A press-fit cage's roof, sides and rear guide, stop, latch and shield a QSFP+ module indoors. In mm from centreline (x), mouth (y) and board (z), the bay is 18.75 wide, z 0.55 to 9.45; the module stops at y 47.4, its latch shoulders at 17.5; 1.05 holes are at x −9.5 (y 12.7 to 39.7 by 9, 50.4), x 9.5 (y 17.2 to 44.2 by 9, 54.9) and y 57.9 (x −5, 2.2); a heat sink needs 12.4 x 30.6 open from y 16.7, a key notch 2.4 wide at y 32.6 out to x 8.5, clip hooks at y 21.6, 42.2, z 7; floor-plate ears at z 2.2, y 8.9 both sides, 25.9 left, 21.7 right; its laps weld to the right wall at y 19.1 to 24.3, 28.1 to 33.3 and 37.1 to 42; foil clips stake in at y 0.7, roof x ±4.2, sides z 5; light-pipe pegs fit x ±5, z 5. It takes 534 N pressing in, 114 N pulling out of the board, 60 N inward and 125 N outward from the module, unlatching under 6 N a side; 500,000 yearly.

The latches must yield to 6 N yet hold 62.5 N each, and that settles the sheet: extra-hard nickel silver, 0.25 mm, bare, from a progressive die. Each latch is a flap in the side wall, about 6.8 mm long, tapering from 2.4 to 1.8 mm and leaning in at 8°. It needs at most 3.4 N at its tip to push flush and buckles at about 129 N. Flush, its root sees up to 3.4·6.8/(2.4·0.25²/6) = 925 MPa, over the strip's 660 MPa yield, so the first full push can leave it set by about 0.05 mm; the tip still stands over 0.8 mm into the bay.

Two stops fold down 1.4 mm from the rear edge of the heat sink opening. Each is a loop whose tongue stands in a roof slot, with shoulders 0.2 mm below the roof that prop it if it is overloaded.

Twelve needle-eye pins, 1.2 mm wide with 0.32 mm legs, grip the holes. Seating puts 534/12/(2·0.32·0.25) = 278 MPa in the legs. Pulling out asks 114/12 = 9.5 N of each pin's grip, which a trial in the board must still prove. The rear wall folds down from the roof, and its flaps lock over lanced tabs in the side walls. Similar tabs take the floor's ears and the heat sink's clip.

The part in CadQuery (millimetres):

```python
"""Top shell. z = 0 is at the pins' tips, 2.2 below the board's top face."""

import cadquery as cq
from math import cos, radians, sin, sqrt, tan

T, R, WIDE_R = 0.25, 0.3, 0.4  # thickness, inside radius of the bends across the strip's grain and along it
GAP = 0.02  # where two sheets lap
RELIEF = 0.3  # beside and behind the bends
CORNER = 0.15  # radius of the punches' corners
NEAR, FAR = -1, 1  # the two sides, in x
BAY_W, BAY_H = 18.75, 8.9
POSTS_Y, POSTS_TO_REAR = 47.3, 10.6  # the connector's posts, datum of the SFF-8436 host layout, and from there to the rear wall's pins
LENGTH = POSTS_Y + POSTS_TO_REAR + T / 2
BEHIND_STOP, STOP_TO_LATCH = 10.4, 29.9
SEATED, PIN_L = 9.7, 2.2  # above and below the board's top face
TOP = PIN_L + SEATED
ROOF, SIDE, BACK = TOP - T, BAY_W / 2, LENGTH - T  # inside faces
FLOOR = ROOF - BAY_H
MID = (ROOF + FLOOR) / 2
LAP = SIDE + T + GAP  # inside face of the ears and flaps
WALL_L = BACK - R - RELIEF
PITCH, SHORT_STEP, LONG_STEP = 9, 3.1, 7.6  # a row's last two pins stand a step before and a step behind the posts
PINS = {side: [POSTS_Y - before - i * PITCH for i in reversed(range(4))] + [POSTS_Y + behind]
        for side, before, behind in ((NEAR, LONG_STEP, SHORT_STEP), (FAR, SHORT_STEP, LONG_STEP))}
REAR_PIN_X, REAR_PITCH = 2.2, 7.2
REAR_PINS = [REAR_PIN_X, REAR_PIN_X - REAR_PITCH]
SHOULDER_W, PIN_W, NECK_R = 2.4, 1.2, 0.1
EYE_Z, LEG_R, LEG_W = 1.25, 2.2, 0.32  # two arched legs
WINDOW_W, WINDOW_Y = 12.4, 16.7
KEY_Y, KEY_W, KEY_DEPTH = 32.6, 2.4, 2.3  # keys the heat sink
STOP_Y = BACK - BEHIND_STOP
STOP_SPAN, STOP_W, STOP_DROP, STOP_RELIEF = 10, 2.5, 1.4, 0.6
STOP_X = (STOP_SPAN - STOP_W) / 2
STOP_SPANS = [(x - STOP_W / 2, x + STOP_W / 2) for x in (-STOP_X, STOP_X)]
STOP_ROOT, STOP_Z = STOP_Y + T + WIDE_R, ROOF - (STOP_DROP - T) / 2
STOP_FACE = STOP_DROP - T - 2 * WIDE_R  # the flat that the module meets
TONGUE_Y, TONGUE_W = STOP_Y + 1.85, 0.9  # its front face
PLAY_FRONT, PLAY_BACK = 0.1, 0.25  # in its slot; the tongue swings up into it from behind
TONGUE_FOOT = STOP_Z - STOP_FACE / 2
OVERBEND_GAP = 0.2  # between the tongue's shoulders and the roof: the loop is closed past square and springs back
LATCH_ROOT, LATCH_KNEE = 10.7, 11.1
LATCH_Z, LATCH_W, LATCH_TIP_W = 6.1, 2.4, 1.8
LATCH_ANGLE, LATCH_SLOT = 8, 0.3  # the tip stands 0.9 into the bay
LATCH_SLOTS = [LATCH_Z + way * (LATCH_W + LATCH_SLOT) / 2 for way in (-1, 1)]
LATCH_TIP = STOP_Y - STOP_TO_LATCH
LATCH_L = (LATCH_TIP - LATCH_KNEE) / cos(radians(LATCH_ANGLE))
LATCH_IN = LATCH_L * sin(radians(LATCH_ANGLE))
LATCH_END = LATCH_KNEE + LATCH_L  # while the flap is flat
CLIP_Y, CATCH_Z, RIB_Z = (21.6, 42.2), 9.6, 7.7  # for a heat sink's clip: catches, and ribs that stop it
CATCH, RIB = (2.2, 1, 25), (2.1, 0.4, 0.3)  # a lance is width, length, rise; an emboss is length, width, height
SIGHT_Z, SIGHT_L, SIGHT_H = 9.85, 3.1, 2  # shows the module against its stops; kept 2 t from the bend
REAR_SPAN = (R + RELIEF - SIDE, SIDE - R - RELIEF)
REAR_FOOT, FLAP_TOP, FLAP_Y, FLAP_EAR_Y, FLAP_EAR_H = FLOOR - T, 11, 56.4, 53.4, 3.1
FLAP_LOCK, FLAP_LOCK_AT = (1.3, 1.2, 18), (55.3, 5)
LOCK_PLAY, LOCK_END = 0.15, 0.05  # round a tab in its window, and at the end that bears
PIPE_D, PIPE_X = 1.5, 5  # holes for a light pipe's pegs
NEST_Z = FLOOR + R + 2 * T  # the far wall's edge beside its pins
NEST_W = 3.8
NEST_END = 42
NESTS = [(y - NEST_W / 2, y + NEST_W / 2) for y in PINS[FAR][:3]]
FIRST_EAR_Y = 8.9
EAR_W = 3.4
EAR_Y = {NEAR: (FIRST_EAR_Y, 25.9), FAR: (FIRST_EAR_Y, PINS[FAR][0] + PITCH / 2)}
EAR_LOCK, EAR_LOCK_Z = (1.7, 1.3, 16), 4.4
EARS = [(y - EAR_W / 2, y + EAR_W / 2) for y in EAR_Y[NEAR]]
LAPS = list(zip([y1 for _, y1 in NESTS], [y0 for y0, _ in NESTS[1:]] + [NEST_END]))  # each takes four laser spot welds through to the far wall
FLANGES = {NEAR: EARS, FAR: [EARS[0], *LAPS]}
SPRING_X = 4.2
SEAT_Y, SEAT_W, SEAT_L = 0.7, 1.05, 0.6  # the barbs' hole in the wall, whose front edge they bear on


def patch(u0, u1, v0, v1, radius=0, t=T):
    """A rectangular sheet between four edges, lying on z = 0."""
    p = cq.Workplane("XY").center((u0 + u1) / 2, (v0 + v1) / 2).rect(u1 - u0, v1 - v0).extrude(t)
    return p.edges("|Z").fillet(radius) if radius else p


def place(sheet, plane, origin):
    """Stands a lying sheet up on a plane."""
    return cq.Workplane(obj=sheet.val().moved(cq.Plane.named(plane, origin).location))


def turned(shape, at, turn):
    """Turns a shape about z and moves it to a point of the sheet."""
    return shape.rotate((0, 0, 0), (0, 0, 1), turn).translate((*at, 0))


def lens(width, radius):
    """Between two arcs about the middle of a pin's eye, with rounded ends."""
    half = sqrt(radius * width - width ** 2 / 4)
    low, high = (0, EYE_Z - half), (0, EYE_Z + half)
    return (
        cq.Sketch()
        .arc(low, (width / 2, EYE_Z), high)
        .arc(high, (-width / 2, EYE_Z), low)
        .assemble()
        .vertices()
        .fillet(T / 2)
    )


def pin():
    """A needle-eye pin under its shoulder, tip at the origin."""
    tip, neck = [sqrt(LEG_R ** 2 - (z - EYE_Z) ** 2) - LEG_R + PIN_W / 2 for z in (0, PIN_L)]
    half = SHOULDER_W / 2
    outline = (
        cq.Sketch()
        .segment((-tip, 0), (tip, 0))
        .arc((tip, 0), (PIN_W / 2, EYE_Z), (neck, PIN_L))
        .segment((neck, PIN_L), (half, PIN_L))
        .segment((half, PIN_L), (half, NEST_Z))
        .segment((half, NEST_Z), (-half, NEST_Z))
        .segment((-half, NEST_Z), (-half, PIN_L))
        .segment((-half, PIN_L), (-neck, PIN_L))
        .arc((-neck, PIN_L), (-PIN_W / 2, EYE_Z), (-tip, 0))
        .assemble()
        .vertices("not >Y")
        .fillet(NECK_R)
    )
    eye = cq.Workplane("XY").placeSketch(lens(PIN_W - 2 * LEG_W, LEG_R - LEG_W)).extrude(T)
    return cq.Workplane("XY").placeSketch(outline).extrude(T).cut(eye)


def lock_window(w, l, rise):
    """Takes a lanced tab that points to +y; under load the tab's end bears on its edge."""
    return patch(-w / 2 - LOCK_PLAY, w / 2 + LOCK_PLAY, -l / 2 - LOCK_PLAY, l * cos(radians(rise)) - l / 2 + T / 2 * sin(radians(rise)) + LOCK_END, CORNER)


def tab(w, l, rise, t=T):
    """A lanced tab that points to +y, on a sheet that lies on z = 0."""
    c, s = cos(radians(rise)), sin(radians(rise))
    y, z = l * c - l / 2, l * s + t / 2
    return (
        cq.Workplane("YZ")
        .polyline([(-l / 2, 0), (y + s * t / 2, z - c * t / 2), (y - s * t / 2, z + c * t / 2), (-l / 2, t)])
        .close()
        .extrude(w / 2, both=True)
    )


def boss(l, w, h):
    """One face of an oblong emboss with walls at 45 degrees above z = 0, on a straight foot below."""
    foot = T / 2
    return (
        cq.Workplane("XY", origin=(0, 0, -foot))
        .slot2D(l + 2 * h, w + 2 * h)
        .extrude(foot + h)
        .faces(">Z").edges()
        .chamfer(h)
    )


def bend(centre, start, axis, span, radius=R):
    """A quarter turn of sheet about an axis, from the direction start on, over a span."""
    a, b = span
    outer, k = radius + T, sqrt(0.5)
    return (
        cq.Workplane(cq.Plane(centre, start, axis))
        .workplane(offset=a)
        .moveTo(radius, 0)
        .lineTo(outer, 0)
        .threePointArc((k * outer, k * outer), (0, outer))
        .lineTo(0, radius)
        .threePointArc((k * radius, k * radius), (radius, 0))
        .close()
        .extrude(b - a)
    )


def roof():
    """Lies in x, y."""
    p = patch(R - SIDE, SIDE - R, 0, WALL_L).union(patch(*REAR_SPAN, 0, BACK - WIDE_R))
    p = p.cut(patch(-WINDOW_W / 2, WINDOW_W / 2, WINDOW_Y, STOP_Y, CORNER))
    p = p.cut(patch(0, WINDOW_W / 2 + KEY_DEPTH, KEY_Y - KEY_W / 2, KEY_Y + KEY_W / 2, CORNER))
    for x0, x1 in STOP_SPANS:
        p = p.cut(patch(x0, x1, KEY_Y, STOP_ROOT))
        for x in (x0 - STOP_RELIEF, x1):
            p = p.cut(patch(x, x + STOP_RELIEF, KEY_Y, STOP_ROOT + RELIEF, T))
    slot = patch(-TONGUE_W / 2 - CORNER, TONGUE_W / 2 + CORNER, -PLAY_FRONT, T + PLAY_BACK, CORNER)
    seat = patch(-SEAT_W / 2, SEAT_W / 2, -SEAT_L / 2, SEAT_L / 2, T / 2)
    for way in (-1, 1):
        p = p.cut(slot.translate((way * STOP_X, TONGUE_Y, 0)))
        p = p.cut(seat.translate((way * SPRING_X, SEAT_Y, 0)))
    return p


def tongue():
    """The end of a stop in x, z; under an overload its shoulders land on the roof and prop the loop."""
    return (
        patch(-STOP_W / 2, STOP_W / 2, TONGUE_FOOT, ROOF - OVERBEND_GAP)
        .union(patch(-TONGUE_W / 2, TONGUE_W / 2, TONGUE_FOOT, TOP))
        .edges("|Z and >Y")
        .fillet(CORNER)
    )


def latch_opening():
    """Round three sides of the latch, in y, z."""
    end, r = LATCH_END + LATCH_SLOT, LATCH_SLOT / 2
    low, high = LATCH_SLOTS
    return (
        cq.Workplane("XY")
        .moveTo(LATCH_ROOT + r, low - r)
        .lineTo(end - r, low - r)
        .tangentArcPoint((r, r))
        .lineTo(end, high)
        .tangentArcPoint((-r, r))
        .lineTo(LATCH_ROOT + r, high + r)
        .tangentArcPoint((0, -2 * r))
        .lineTo(LATCH_ROOT + LATCH_SLOT, high - r)
        .lineTo(LATCH_ROOT + LATCH_SLOT, low + r)
        .lineTo(LATCH_ROOT + r, low + r)
        .tangentArcPoint((0, -2 * r))
        .close()
        .extrude(T)
    )


def wall(side):
    """Lies in y, z."""
    p = patch(0, WALL_L, FLOOR, ROOF - R)
    for y0, y1 in FLANGES[side]:
        p = p.cut(patch(y0 - RELIEF, y1 + RELIEF, 0, FLOOR + R, CORNER))
    if side == FAR:
        for span in (*NESTS, (NEST_END, LENGTH)):
            p = p.cut(patch(*span, 0, NEST_Z, CORNER))
    for y in PINS[side]:
        p = p.union(pin().translate((y, 0, 0)))
    p = p.cut(latch_opening())
    p = p.cut(cq.Workplane("XY").center(STOP_Y, SIGHT_Z).slot2D(SIGHT_L, SIGHT_H).extrude(T))
    return p.cut(patch(SEAT_Y - SEAT_L / 2, SEAT_Y + SEAT_L / 2, MID - SEAT_W / 2, MID + SEAT_W / 2, T / 2))


def latch():
    """Bent into the bay; it tapers, so that it bends along its whole length."""
    c, s = cos(radians(LATCH_ANGLE)), sin(radians(LATCH_ANGLE))
    root = LATCH_ROOT + LATCH_SLOT
    start = LATCH_KNEE - (R + T / 2) * tan(radians(LATCH_ANGLE / 2))  # of the bend
    tip_z = T / 2 - LATCH_IN
    strip = (
        cq.Workplane("XZ")
        .moveTo(root, 0)
        .lineTo(start, 0)
        .tangentArcPoint((R * s, R * (c - 1)))
        .lineTo(LATCH_TIP - s * T / 2, tip_z - c * T / 2)
        .lineTo(LATCH_TIP + s * T / 2, tip_z + c * T / 2)
        .lineTo(start + (R + T) * s, (R + T) * c - R)
        .tangentArcPoint((-(R + T) * s, (R + T) * (1 - c)))
        .lineTo(root, T)
        .close()
        .extrude(-TOP)
    )
    half = [(root, LATCH_W / 2), (LATCH_KNEE, LATCH_W / 2), (LATCH_END, LATCH_TIP_W / 2)]
    outline = (
        cq.Workplane("XY", origin=(0, LATCH_Z, 0))
        .polyline([(u, -v) for u, v in half] + half[::-1])
        .close()
        .extrude(SIDE, both=True)
        .edges("|Z and >X")
        .fillet(CORNER)
    )
    return strip.intersect(outline)


def rear_wall():
    """Lies in x, z."""
    p = patch(R - LAP, LAP - R, REAR_FOOT, FLAP_TOP).union(patch(*REAR_SPAN, FLAP_TOP, ROOF - WIDE_R))
    for x in REAR_PINS:
        p = p.union(pin().translate((x, 0, 0)))
    return p.cut(cq.Workplane("XY").pushPoints([(-PIPE_X, MID), (PIPE_X, MID)]).circle(PIPE_D / 2).extrude(T))


def flap():
    """Lies in y, z."""
    z = FLAP_LOCK_AT[1]
    return (
        patch(FLAP_Y, BACK - R, REAR_FOOT, FLAP_TOP)
        .union(patch(FLAP_EAR_Y, FLAP_Y, z - FLAP_EAR_H / 2, z + FLAP_EAR_H / 2))
        .edges("|Z and (not >X)")
        .fillet(R)
        .cut(turned(lock_window(*FLAP_LOCK), FLAP_LOCK_AT, 90))
    )


def lances(side):
    """Place in y, z, turn (0 points up) and sizes of each lanced tab of a side wall."""
    ears = [((y, EAR_LOCK_Z), 0, EAR_LOCK) for y in EAR_Y[side]]
    return [*[((y, CATCH_Z), 180, CATCH) for y in CLIP_Y], *ears, (FLAP_LOCK_AT, 90, FLAP_LOCK)]


def side_wall(side):
    """A wall with its latch and forms, built lying down and then stood up at +x."""
    p = wall(side).union(latch())
    for at, turn, (w, l, rise) in lances(side):
        p = p.cut(turned(cq.Workplane("XY").box(w, l, 2 * T), at, turn))
        p = p.union(turned(tab(w, l, rise), at, turn))
    for y in CLIP_Y:
        p = p.union(boss(*RIB).translate((y, RIB_Z, T)))
        p = p.cut(boss(*RIB).translate((y, RIB_Z, 0)))
    return place(p, "YZ", (SIDE, 0, 0))


# roof and stops
result = roof().translate((0, 0, ROOF))
for span in STOP_SPANS:
    for z, start in ((ROOF - WIDE_R, (0, 0, 1)), (TONGUE_FOOT, (0, -1, 0))):
        result = result.union(bend((0, STOP_ROOT, z), start, (1, 0, 0), span, WIDE_R))
    result = result.union(patch(*span, STOP_Y, STOP_Y + T, t=STOP_FACE).translate((0, 0, TONGUE_FOOT)))
    result = result.union(patch(*span, STOP_ROOT, TONGUE_Y - WIDE_R).translate((0, 0, ROOF - STOP_DROP)))
    result = result.union(bend((0, TONGUE_Y - WIDE_R, TONGUE_FOOT), (0, 0, -1), (1, 0, 0), span, WIDE_R))
for x in (-STOP_X, STOP_X):
    result = result.union(place(tongue(), "XZ", (x, TONGUE_Y + T, 0)))

# side walls
for side, start in ((NEAR, (-1, 0, 0)), (FAR, (0, 0, 1))):
    result = result.union(bend((side * (SIDE - R), 0, ROOF - R), start, (0, 1, 0), (0, WALL_L)))
result = result.union(side_wall(NEAR).mirror("YZ"))
result = result.union(side_wall(FAR))

# rear wall and its flaps
result = result.union(bend((0, BACK - WIDE_R, ROOF - WIDE_R), (0, 1, 0), (1, 0, 0), REAR_SPAN, WIDE_R))
result = result.union(place(rear_wall(), "XZ", (0, LENGTH, 0)))
for side, start, x in ((NEAR, (0, 1, 0), -LAP - T), (FAR, (1, 0, 0), LAP)):
    result = result.union(bend((side * (LAP - R), BACK - R, 0), start, (0, 0, 1), (REAR_FOOT, FLAP_TOP)))
    result = result.union(place(flap(), "YZ", (x, 0, 0)))
```
